A shop robot carries seven cameras in a column, and this is the post that holds them. It stands on a foot plate 316 mm above the floor and ends under a cap at 1,846 mm; between the cover behind it and the cameras in front it has 84 mm, brackets included. Camera brackets sit on its shelf face, centred every 210 mm from 440 mm up, each with M4 screws 65 mm above and below centre. Two gussets brace its sides with M5 screws at 350, 420 and 485 mm. Smaller brackets, cable clips and a cover take M4 screws on the sides and back. Warm air should enter the post at about 750 mm and leave at about 1,770 mm. The cover lies flat on the post's back; it is open at the lower place, and pierced with 4 mm holes at 7 mm pitch at the upper one. The mast weighs about 19 kg, post included. A push of 50 N at 1,500 mm may bend it by 1 mm at most. 150 a year.

Stiffness decides here, and the air needs a hollow. I choose an 80 x 80 mm aluminium extrusion with 4 mm walls, 1,530 mm long. The plain box has 1.17 million mm⁴, so 50 N at 1,184 mm above the foot bends it 0.34 mm.

The section is our own. At 4.4 kg/m, 150 posts take about a tonne a year, which makes a die reasonable, and the die saves parts. A screw port in each corner is tapped M6, four at the foot and two at the cap, so no end plates are welded on. A rib 10 mm wide and 4 mm high behind each gusset doubles the wall to 8 mm for the M5 threads. The M4 screws go straight into the 4 mm walls.

After sawing, the rest is drilling and tapping. Six 16 mm holes low in the back let air in, 12 cm² in all, and six high up let it out. But the cover lies flat on the upper six, and only 24 of its 4 mm holes meet them, so the way out there is 3 cm². To let out all 12 cm², the cover needs a 16 mm hole over each.

CAD program (build123d, mm):

```python
"""Spine."""

import math
from build123d import *

WALL = 3  # of the cover behind the spine
BAND_Z = 293
MAST_X0 = 97
CAP_Z = 1852
MAST_SCREW_Y, MAST_SCREW_Z = 20, (1050, 1300, 1550, 1825)
FLUE_HOLE, FLUE_Y, FLUE_Z = 16, 14, (730, 752, 774, 1746, 1768, 1790)  # warm air enters by the lower three rows, and leaves by the upper three
MAST_PILOT_Z = 900
EYES_AT = (229, 1547)  # x and z of the mast's forward camera
DECK_T = 8
TIE_SCREW_Y = 18
TIE_SCREW_Z = 682
SPINE, SPINE_WALL, SPINE_PORT, SPINE_LUG, SPINE_RIB = 80, 4, 33, 14, (10, 4)
FOOT_T = 15
GUSSET_SCREW_Z = (350, 420, 485)
CAMERA_Z0, CAMERA_PITCH, CAMERA_TILTS = 440, 210, (-8, -8, 0, 0, 0, 8, 8)  # two look down, two up
BRACKET_SCREW = 65
STAY_Z = (335, 755, 1595, 1810)
DEPTH_Z = (545, 965, 1385)
STAY_SCREW_X = 160
MAST_STOP_AT = (262, 1175)
CLIP_Z = (830, 1040, 1250, 1460, 1670)
CLIP_X = 120
UP, DOWN = (Align.CENTER, Align.CENTER, Align.MIN), (Align.CENTER, Align.CENTER, Align.MAX)
SIDES = (-1, 1)
DECK_TOP = BAND_Z + DECK_T
SPINE_X0 = MAST_X0 + WALL
SPINE_X, SPINE_X1 = SPINE_X0 + SPINE / 2, SPINE_X0 + SPINE
SPINE_LOW, SPINE_TOP = DECK_TOP + FOOT_T, CAP_Z - 6
CAMERA_Z = [CAMERA_Z0 + k * CAMERA_PITCH for k in range(len(CAMERA_TILTS))]


def grid(width, length, x=0, y=0):
    return [(x + i * width / 2, y + j * length / 2) for i in SIDES for j in SIDES]


def facing(origin, normal, x_dir=None):
    return Location(Plane(origin, x_dir, normal) if x_dir else Plane(origin, z_dir=normal))


GUSSET_SCREWS = [(SPINE_X, z) for z in GUSSET_SCREW_Z]
LEG_Z = (*STAY_Z, *DEPTH_Z, MAST_STOP_AT[1])  # brackets whose legs are screwed to the spine's sides
PORTS = grid(2 * SPINE_PORT, 2 * SPINE_PORT, SPINE_X)


def drill(d, depth, places, seat=Location()):
    """Holes down from the seat's plane."""
    with Locations(seat), Locations(*places):
        Cylinder(d / 2, depth, align=DOWN, mode=Mode.SUBTRACT)


def rod(d, low, high, places=((0, 0),), mode=Mode.ADD):
    with Locations(*[(x, y, low) for x, y in places]):
        Cylinder(d / 2, high - low, align=UP, mode=mode)


def outline(corners):
    """A face in XY from corners (x, y) or (x, y, radius)."""
    face = Face(Wire.make_polygon([c[:2] for c in corners]))
    for c in (c for c in corners if len(c) > 2):
        face = face.fillet_2d(c[2], [min(face.vertices(), key=lambda v: math.dist((v.X, v.Y), c[:2]))])
    return face


def prism(face, low, high, seat=Location(), mode=Mode.ADD):
    """Extrudes a face between two heights over the seat's plane."""
    extrude(face.moved(seat * Pos(0, 0, low)), amount=high - low, dir=Plane(seat).z_dir, mode=mode)


SIDE = Location(Plane.YZ)
CUT = Mode.SUBTRACT


def spine_section():
    """Corners of the extrusion's outside and of its hollow; a screw port lies in each corner lug, and a rib behind each gusset."""
    half, inner, lug = SPINE / 2, SPINE / 2 - SPINE_WALL, SPINE / 2 - SPINE_LUG
    rib, crest = SPINE_RIB[0] / 2, inner - SPINE_RIB[1]
    mirrored = lambda corners: [(s * x, s * y) for s in (1, -1) for x, y in corners + [(-x, y) for x, y in corners[::-1]]]
    hollow = [(inner, lug - 2), (inner - 2, lug), (lug + 3, lug), (lug, lug + 3), (lug, inner - 2), (lug - 2, inner), (rib + 1, inner), (rib, crest)]
    return mirrored([(half, half - 1), (half - 1, half)]), mirrored(hollow)


def spine_holes():
    """Thread, depth, seat and places of the holes in the spine's walls."""
    inboard, face = facing((SPINE_X0, 0, 0), (-1, 0, 0), (0, -1, 0)), facing((SPINE_X1, 0, 0), (1, 0, 0), (0, 1, 0))
    holes = [(4, SPINE_WALL, inboard, [(s * y, z) for y, z in [(TIE_SCREW_Y, TIE_SCREW_Z), *((MAST_SCREW_Y, z) for z in (MAST_PILOT_Z, *MAST_SCREW_Z))] for s in SIDES]),
             (4, SPINE_WALL, face, [(0, z + e * BRACKET_SCREW) for z in CAMERA_Z for e in SIDES])]
    for s in SIDES:
        seat = facing((0, s * SPINE / 2, 0), (0, s, 0), (-s, 0, 0))
        small = [(STAY_SCREW_X, z + e * 6) for z in LEG_Z for e in SIDES] + [(CLIP_X, z) for z in CLIP_Z] + [(STAY_SCREW_X, EYES_AT[1] + e * 15) for e in SIDES if s < 0]
        holes += [(4, SPINE_WALL, seat, [(-s * x, z) for x, z in small]), (5, SPINE_WALL + SPINE_RIB[1], seat, [(-s * x, z) for x, z in GUSSET_SCREWS])]
    return holes


outside, hollow = spine_section()
with BuildPart() as spine:
    prism(outline(outside), SPINE_LOW, SPINE_TOP, Pos(SPINE_X, 0, 0))
    prism(outline(hollow), SPINE_LOW, SPINE_TOP, Pos(SPINE_X, 0, 0), CUT)
    rod(5, SPINE_LOW, SPINE_TOP, PORTS, CUT)
    rod(6, SPINE_LOW, SPINE_LOW + 20, PORTS, CUT)
    rod(6, SPINE_TOP - 20, SPINE_TOP, PORTS[2:], CUT)
    drill(FLUE_HOLE, SPINE_WALL, [(s * FLUE_Y, z) for z in FLUE_Z for s in SIDES], SIDE * Pos(0, 0, SPINE_X0 + SPINE_WALL))
    for d, depth, seat, places in spine_holes():
        drill(d, depth, places, seat)

result = spine.part
```
